Dusty, sometimes damp air passes from a robot's floating brush head into its fixed dust bin. This part joins the two and must not hold the head up. 200,000 a year.

Distances in mm behind the spout's end; heights above the floor.

- Spout on the head: outside 50.9 x 12.9 at its end, bore 48 x 10, centred at height 33. 2.4 of its length is free for fixing.
- A screwed collar, 0.1 to 1.6 ahead of the spout's end, has an opening of 52.3 x 14.3 and clamps the part there.
- Fixed frame: a flat face 5.6 behind the spout's end, with a window of 40 x 10.5 from height 29.5 to 40. The part is glued to it.
- The head turns about a cross axis 52.5 ahead of the spout's end, at height 17, by 4.5 degrees up and 2.5 degrees down.
- Suction inside up to 25 kPa.

The spout's end rises 52.5 x sin 4.5° = 4.1 mm and sinks 2.3 mm, across a gap of only 5.6 mm. A straight sleeve would have to stretch to about 8.1 mm as the head rises, and would pull it back down; as the head sinks, the sleeve's stiffness in shear would hold it up. One outward fold lets it unroll instead. Inside, it starts 0.6 mm behind the spout's end and stops 1 mm short of the frame, so its ends are only 4 mm apart at rest: its shortest side is about 7.3 mm long when unrolled, and between these ends the movement asks for 6.9 mm at most.

EPDM stands damp dust and constant flexing. It is pressed in a mould that parts on the fold, and stripped off the core while it is soft.

The fold's wall is 0.9 to 1.1 mm, thin enough to bend easily. Whether it keeps its shape at 25 kPa is to be tested.

The cuff is moulded only 0.1 mm smaller than the spout, which is less than the tolerance of a rubber moulding, so it may sit loose until it is clamped. The collar then squeezes its 1 mm wall into a gap of 0.7 mm. A bead on its end stands ahead of the collar and keeps it from being pulled off. At the other end a flat foot gives the glue a face round the frame's window, and the inside narrows to that window.

CAD program (CadQuery, mm):

```python
"""Bellows. A collar clamps its beaded cuff on the head's spout, and its foot is glued to the inlet frame. The fold unrolls to 7.3 or more, and the head's float asks for 6.9.
Here x runs across the robot, y is the height above the floor and z points forward; the spout's end lies at z = -2.5."""

import cadquery as cq

MOUTH = (24, 28, 38)  # half width, sill, head
COLLAR_X = (-2.4, -0.9)
COLLAR_SEAT = -0.1
BIN_WINDOW = (20, 29.5, 40)
INLET_X = (-9.6, -8.1)


def rect(x0, x1, y0, y1, r):
    return cq.Sketch().push([((x0 + x1) / 2, (y0 + y1) / 2)]).rect(x1 - x0, y1 - y0).reset().vertices().fillet(r).reset()


def mouth(more=0):
    return rect(-MOUTH[0] - more, MOUTH[0] + more, MOUTH[1] - more, MOUTH[2] + more, 3 + more)


SPOUT_X = -2.5


def bin_window(more=0):
    return rect(-BIN_WINDOW[0] - more, BIN_WINDOW[0] + more, BIN_WINDOW[1] - more, BIN_WINDOW[2] + more, 2 + more)


BELLOWS_FOLD, BELLOWS_WALL, CUFF = -5.5, 0.9, 2.4  # the cuff's outside, from the spout's bore

end, foot, fold = COLLAR_SEAT - 0.1, INLET_X[1], 5.2


def root(more):
    return rect(-MOUTH[0] - more, MOUTH[0] + more, MOUTH[1] - more, BIN_WINDOW[2] + more, 3 + more)


def loft(sections):
    sketches = [sketch.moved(cq.Location((0, 0, x))) for x, sketch in sections]
    return cq.Workplane("XY").placeSketch(*sketches).loft(ruled=True)


outside = [(end, mouth(CUFF + 0.3)), (COLLAR_X[1] + 0.1, mouth(CUFF + 0.3)), (COLLAR_X[1], mouth(CUFF)), (SPOUT_X - 0.2, mouth(CUFF)), (BELLOWS_FOLD + 0.7, mouth(fold + BELLOWS_WALL)),
           (BELLOWS_FOLD - 0.7, mouth(fold + BELLOWS_WALL)), (foot + 0.4, root(1.8)), (foot, root(1.8))]
inside = [(end, mouth(1.4)), (SPOUT_X - 0.6, mouth(1.4)), (BELLOWS_FOLD, mouth(fold)), (foot + 1, root(0.8)), (foot + BELLOWS_WALL, bin_window()), (foot, bin_window())]

result = loft(outside).cut(loft(inside))
```
